This is the body of a two-wheeled indoor sumo robot, at most 100 wide; measure from its underside below the middle of the axle, x sideways, y forward, z up. Two motors, 12 high and 10 wide, lie along y = 0, z = 10.5, with rounded cans from x = ±16 to ±30 and square gear heads beyond, inside wheels 33.8 across that start at x = ±29 and have a hollow 22.5 across; a strip 50 x 11.2 x 4 holds the motors down, with one M3 screw at x = 0, y = -0.75; ahead of them come a battery 55 x 14 x 28 with 1 of foam under it, behind it and at its ends, three sensors 30 x 20 x 13.3 (faces at y = 54.9 and x = ±49), two floor sensors 7.6 wide at x = ±40.5, y = 58.9, a circuit board screwed down at x = ±45.8, y = 22.8 and 53.4, and a blade 98 x 21 x 0.5 sloping 25 degrees to its edge at y = 81.6, z = -4. Collisions push the blade back with 420 N, and 300 bodies are needed a year.

Everything has to stay in line after blows of 420 N, so I mill one piece from 6061-T6 and tap the threads straight into it. In plan it is a T: a tail 54 wide between the wheels and a front block 98 wide that starts at y = 18.3, which leaves 1.4 to the tyres.

The motors lie in a channel. Screws through its rear wall press them on the divider with about 350 N each, so the divider is 4 thick up to z = 16 and 2 above. The rear wall is 3 thick there, for six turns of M3. The cans lie in troughs 7.6 wide, and the square gear heads stop on the ends of the banks, at x = ±30.

The blade gets a rebate 0.5 deep whose shoulder takes the blows. The ramp ends on a small land at y = 72.4, not in a feather edge. Inside corners of the bays have a radius of 3.5, for a stout cutter. The floor sensors sit in recesses 2.7 deep in the underside.

The model, in CadQuery:

```python
"""Chassis."""

import math
import cadquery as cq

M2 = 2
M3 = 3
M3_PITCH = 0.5
TAPPED, DRILLED = 7.5, 10  # depth of thread and of hole in the chassis
WIDTH, TAIL_W = 98, 54
AXLE_Z = 10.5
BLOCK_Y, TOP_Z = 18.3, 23.8  # back and top of the wide front block
WAIST_R = 5.5  # where the tail meets the block
CORNER_R = 3.5  # inside corners of the bays
RAMP, RAMP_TOE_Y, KNEE_Y, LEAN = 25, 73, 60, 12.5
NOSE_Y = 72.4  # the ramp ends on a land, not in a feather edge
BLADE_T = 0.5  # the blade lies in a rebate of its own thickness, whose shoulder squares it and takes the blows
KNEE_Z = (RAMP_TOE_Y - KNEE_Y) * math.tan(math.radians(RAMP)) + BLADE_T / math.cos(math.radians(RAMP))
BROW_Y = KNEE_Y - (TOP_Z - KNEE_Z) * math.tan(math.radians(LEAN))
SEAT_Z, BAY, BAY_Y = 10.5, 30.5, 19.8  # the sensors' seats: height, length, back of the side ones
WALL_Y = BAY_Y + BAY  # back of the front wall
WING_X, SEAT_X, MID_SEAT_Y = 33, 39, 38  # inner ends of the rear walls and the side seats, back of the middle seat
DECK_Z = 6  # floor between the seats
FLOOR_Z, BATTERY_BAY_W, BATTERY_BAY_Y = 2, 57, 26.5  # the pack has 2.5 to swell into
STOP_Y = 23  # up to here the side seats reach in to the bay, as end stops that keep the pack 1.5 from the wheels
WALL_HOLE_Y, WALL_HOLE_X = 53.4, (18.4, 35.5)
POCKET_X, POCKET_Y, POCKET_W = 40.5, 61.7, 11  # the edge sensors' pockets: centre of the round end
SLOT_W, SLOT_Y = 5.4, 44  # way of their leads
NEST_W, NEST_Y, NEST_Z, NEST_R = 8.2, 49.4, 2.7, 2.75  # their seats in the underside: width, back, depth, corners
CHANNEL_Y0, CHANNEL_Y1, CHANNEL_WALL, CHANNEL_Z = -6.5, 5, 2, 25
TAIL_Y, DIVIDER_Y = CHANNEL_Y0 - CHANNEL_WALL, CHANNEL_Y1 + CHANNEL_WALL
NOTCH_W, NOTCH_Z, NOTCH_CHAMFER, BOSS_Z = 14, 10, 3.5, 7
PINCH_X, SPARE_X, PINCH_Z = 22.8, 14.8, 13.5
PINCH_WALL, LEDGE_Z = 3, 16  # under the strip the rear wall is a screw's diameter thick
BED_Y0 = TAIL_Y + PINCH_WALL
BED_Y = (BED_Y0 + CHANNEL_Y1) / 2
FOOT_Y, FOOT_Z = DIVIDER_Y + CHANNEL_WALL, 16  # the divider is twice as thick where the pinch screws press the motors on it
TROUGH_W, BED_Z = 7.6, 5.6  # the round can lies in a trough, and the square gear head stops on the ends of its banks
HORN_Z = 2.5  # underside of the horns, which carry the beds on into the hubs
STRIP_Y = (CHANNEL_Y0 + CHANNEL_Y1) / 2
BLADE_W = 21
BLADE_OUT = 9.5
MOTOR_H = 12
MOTOR_X = 39
HEAD_L = 9
CHANNEL_FLOOR_Z = AXLE_Z - MOTOR_H / 2
HORN_X = MOTOR_X - HEAD_L
HORN = [(TAIL_W / 2, TAIL_Y), (HORN_X, BED_Y0), (HORN_X, CHANNEL_Y1), (TAIL_W / 2, CHANNEL_Y1 + HORN_X - TAIL_W / 2)]
EYE_PITCH = 24.5
EYE_INSET = 3.2
SIDE_EYE_Y, MID_EYE_Y = BAY_Y + BAY / 2, 54.9
EDGE_Y = 52.2
EDGE_HOLE_Y = 2
POST_X = WIDTH / 2 - EYE_INSET
SIDES = (-1, 1)
UP = (True, True, False)
FORWARD_UP = (True, False, False)
RAMP_PLANE = cq.Plane(origin=(0, RAMP_TOE_Y, 0), xDir=(1, 0, 0), normal=(0, math.sin(math.radians(RAMP)), math.cos(math.radians(RAMP))))
SENSOR_HOLES = [(s * POST_X, SIDE_EYE_Y + e * EYE_PITCH / 2) for s in SIDES for e in SIDES] + [(s * EYE_PITCH / 2, MID_EYE_Y - EYE_INSET) for s in SIDES]
WALL_HOLES = [(s * x, WALL_HOLE_Y) for s in SIDES for x in (*WALL_HOLE_X, POST_X)]
PINCH_HOLES = [s * x for s in SIDES for x in (SPARE_X, PINCH_X)]
EDGE_HOLES = [(s * POCKET_X, EDGE_Y + EDGE_HOLE_Y) for s in SIDES]
SHOULDER = [RAMP_PLANE.toWorldCoords((0, BLADE_OUT - BLADE_W, z)) for z in (BLADE_T, 0)]  # its top and its root


def corners_at(*points):
    """A filter for the upright edges at these places."""
    return lambda e: any(math.dist((e.Center().x, e.Center().y), p) < 1e-3 for p in points)


def both(*points):
    """The points and their mirror images across the middle."""
    return [(s * x, y) for x, y in points for s in SIDES]


half, tail, far = WIDTH / 2, TAIL_W / 2, WIDTH

# the T
chassis = (
    cq.Workplane("XY")
    .polyline([(tail, TAIL_Y), (tail, BLOCK_Y), (half, BLOCK_Y), (half, NOSE_Y), (-half, NOSE_Y), (-half, BLOCK_Y), (-tail, BLOCK_Y), (-tail, TAIL_Y)])
    .close()
    .extrude(CHANNEL_Z)
    .edges("|Z")
    .filter(corners_at(*both((tail, BLOCK_Y))))
    .fillet(WAIST_R)
)

# top of the block, leaning face, and ramp with the blade's rebate
front = (
    cq.Workplane("YZ")
    .polyline([(DIVIDER_Y, TOP_Z), (BROW_Y, TOP_Z), (KNEE_Y, KNEE_Z), *[(p.y, p.z) for p in SHOULDER], (RAMP_TOE_Y, 0), (RAMP_TOE_Y, far), (DIVIDER_Y, far)])
    .close()
    .extrude(far, both=True)
)
chassis = chassis.cut(front)

# the three sensor seats
chassis = (
    chassis
    .cut(cq.Workplane("XY", origin=(0, SIDE_EYE_Y, SEAT_Z)).box(far, BAY, far, centered=UP))
    .cut(cq.Workplane("XY", origin=(0, FOOT_Y, SEAT_Z)).box(BAY, far, far, centered=FORWARD_UP))
    .cut(cq.Workplane("XY", origin=(0, FOOT_Y, SEAT_Z)).box(2 * WING_X, BAY_Y - FOOT_Y, far, centered=FORWARD_UP))
)

# room for the cables
inner, outer = POCKET_X - SLOT_W / 2, POCKET_X + SLOT_W / 2
right = [(SEAT_X, STOP_Y), (SEAT_X, SLOT_Y), (outer, SLOT_Y), (outer, POCKET_Y), (inner, POCKET_Y), (inner, WALL_Y), (BAY / 2, WALL_Y), (BAY / 2, MID_SEAT_Y)]
deck = (
    cq.Workplane("XY", origin=(0, 0, DECK_Z))
    .polyline([*right, *[(-x, y) for x, y in reversed(right)]])
    .close()
    .extrude(far)
    .edges("|Z")
    .filter(corners_at(*both((SEAT_X, STOP_Y), (outer, SLOT_Y), (BAY / 2, WALL_Y))))
    .fillet(CORNER_R)
)
chassis = chassis.cut(deck)

# battery bay
bay = (
    cq.Workplane("XY", origin=(0, FOOT_Y, FLOOR_Z))
    .box(BATTERY_BAY_W, BATTERY_BAY_Y - FOOT_Y, far, centered=FORWARD_UP)
    .edges("|Z and >Y")
    .fillet(CORNER_R)
)
chassis = chassis.cut(bay).cut(
    cq.Workplane("XY", origin=(0, FOOT_Y, FLOOR_Z)).box(far, BLOCK_Y - FOOT_Y, far, centered=FORWARD_UP)
)

# top of the divider's foot
chassis = chassis.cut(
    cq.Workplane("XY", origin=(0, DIVIDER_Y, FOOT_Z)).box(far, FOOT_Y - DIVIDER_Y, far, centered=FORWARD_UP)
)

horn = (
    cq.Workplane("XY", origin=(0, 0, HORN_Z))
    .polyline([*HORN, (tail, BLOCK_Y), (0, BLOCK_Y), (0, TAIL_Y)])
    .close()
    .extrude(BED_Z - HORN_Z)
    .edges("|Z")
    .filter(corners_at(HORN[-1]))
    .fillet(WAIST_R)
    .cut(cq.Workplane("XY", origin=(0, FOOT_Y, 0)).box(far, far, far, centered=FORWARD_UP))
)
chassis = chassis.union(horn).union(horn.mirror("YZ"))

# edge sensor pockets, open to the front
pockets = (
    cq.Workplane("XY")
    .pushPoints(both((POCKET_X, POCKET_Y + (far - POCKET_W) / 2)))
    .slot2D(far, POCKET_W, 90)
    .extrude(far)
)
chassis = chassis.cut(pockets)

# the edge sensors' seats
nests = (
    cq.Workplane("XY")
    .pushPoints(both((POCKET_X, NEST_Y)))
    .box(NEST_W, POCKET_Y - NEST_Y, NEST_Z, centered=FORWARD_UP)
    .edges("|Z and <Y")
    .fillet(NEST_R)
)
chassis = chassis.cut(nests)

# motor channel
channel = (
    cq.Workplane("YZ")
    .polyline([(BED_Y0, BOSS_Z), (CHANNEL_Y1, BOSS_Z), (CHANNEL_Y1, far), (CHANNEL_Y0, far), (CHANNEL_Y0, LEDGE_Z), (BED_Y0, LEDGE_Z)])
    .close()
    .extrude(far, both=True)
)
chassis = chassis.cut(channel)

for z, y, width in ((BED_Z, BED_Y, CHANNEL_Y1 - BED_Y0), (CHANNEL_FLOOR_Z, 0, TROUGH_W)):  # beds and troughs, each side of the boss for the clamp screw
    chassis = chassis.cut(
        cq.Workplane("XY", origin=(0, 0, z))
        .pushPoints(both((NOTCH_W / 2 + tail / 2, y)))
        .box(tail, width, far, centered=UP)
        .edges("|Z")
        .fillet(CORNER_R)
    )

# notch for the motor leads
right = [(NOTCH_W / 2, NOTCH_Z), (NOTCH_W / 2, CHANNEL_Z - NOTCH_CHAMFER), (NOTCH_W / 2 + NOTCH_CHAMFER, CHANNEL_Z)]
notch = (
    cq.Workplane("XZ", origin=(0, CHANNEL_Y1, 0))
    .polyline([*right, *[(-x, z) for x, z in reversed(right)]])
    .close()
    .extrude(CHANNEL_Y1 - FOOT_Y)
)
chassis = chassis.cut(notch)

# screw holes
wall_top = cq.Workplane("XY", origin=(0, 0, TOP_Z)).pushPoints(WALL_HOLES)
chassis = (
    chassis
    .cut(wall_top.circle(M3 / 2).extrude(-TAPPED))
    .cut(wall_top.circle((M3 - M3_PITCH) / 2).extrude(-DRILLED))
    .cut(cq.Workplane("XY").pushPoints([*SENSOR_HOLES, (0, STRIP_Y)]).circle(M3 / 2).extrude(SEAT_Z))
    .cut(cq.Workplane("XY").pushPoints(EDGE_HOLES).circle(M2 / 2).extrude(DECK_Z))
    .cut(
        cq.Workplane("XZ", origin=(0, TAIL_Y, 0))
        .pushPoints([(x, PINCH_Z) for x in PINCH_HOLES])
        .circle(M3 / 2)
        .extrude(-PINCH_WALL)
    )
)

result = chassis
```
